Design the crosspiece of a robot's shoulder fork; 40 a year. It bolts to the shoulder's turning output, whose face is x = 0, with x pointing outward: eight M3 threads on a 36 mm circle round a 22 mm boss, 2 mm high. Two cheeks, 5 mm thick, bolt to its ends with their inner faces 57 mm in front of the output's axis and 57 mm behind. They carry the arm on a fore-aft axis at x = 60, 39 mm below the output's axis. The arm's drive puts up to 50 N m about that axis into the front cheek. The moving arm leaves free everything up to x = 14.

A flat bar does this job: 114 mm long to reach both cheeks, 54 mm high and 8 mm thick, milled from 6061-T6. The output's screws are sunk 3 mm, so nothing stands out toward the arm.

The cheeks bolt to the bar's ends with five M3 screws each. In an 8 mm edge that leaves 2.5 mm of metal on either side of a thread. The drive's 50 N m shouldn't hang on friction, so each end also has two 3 mm dowels, 33 mm apart. Each takes 50 / 0.033 = 1,515 N, or 101 MPa against the bar over 5 mm.

Two upright slots of 36 x 11 mm save about 16 g. They leave a strip 9 mm wide above and below, 45 mm apart. The torque pushes each with 1,110 N and bends it over half the slot's width: 1,110 x 5.5 / 96 = 64 MPa, well inside the alloy's strength.

The model, in CadQuery:

```python
"""Shoulder bridge."""

import cadquery as cq

PITCH, HOLE, COUNTERBORE = 0.5, 3.4, 6  # M3

FORK_HALF = 57

TIGHT = 0.02
SIDE = 54  # the square of the case
SCREW = 3
BOLT_CIRCLE = 36
PILOT = 22

ARM_BRIDGE = 8
ARM_CHEEK = 5
CABLE_SLOT = (36, 11)
SCREW_LENGTH = 10
DOWEL, DOWEL_LENGTH = 3, 10

bridge = (
    cq.Workplane("YZ")
    .box(2 * FORK_HALF, SIDE, ARM_BRIDGE, centered=(True, True, False))
    .faces(">X").workplane(origin=(0, 0, 0))
    .hole(PILOT)
    .faces(">X").workplane(origin=(0, 0, 0))
    .pushPoints([(-38, 0), (38, 0)])
    .slot2D(*CABLE_SLOT, angle=90)
    .cutThruAll()
    .faces(">X").workplane(origin=(0, 0, 0))
    .polarArray(BOLT_CIRCLE / 2, 0, 360, 8)
    .cboreHole(HOLE, COUNTERBORE, ARM_BRIDGE - 5)
)

# The thread, and below it two pitches of tap drill.
thread_depth = SCREW_LENGTH - ARM_CHEEK + 2 * PITCH
# Reamed, and a little deeper than the dowels reach.
dowel_depth = DOWEL_LENGTH - ARM_CHEEK + 0.3

for end in ("<Y", ">Y"):
    bridge = (
        bridge.faces(end).workplane(origin=(ARM_BRIDGE / 2, 0, 0))
        .pushPoints([(0, z) for z in (-22, -11, 0, 11, 22)])
        .cboreHole(SCREW - PITCH, SCREW, thread_depth, depth=thread_depth + 2 * PITCH)
        .faces(end).workplane(origin=(ARM_BRIDGE / 2, 0, 0))
        .pushPoints([(0, -16.5), (0, 16.5)])
        .hole(DOWEL - TIGHT, dowel_depth)
    )

result = bridge
```
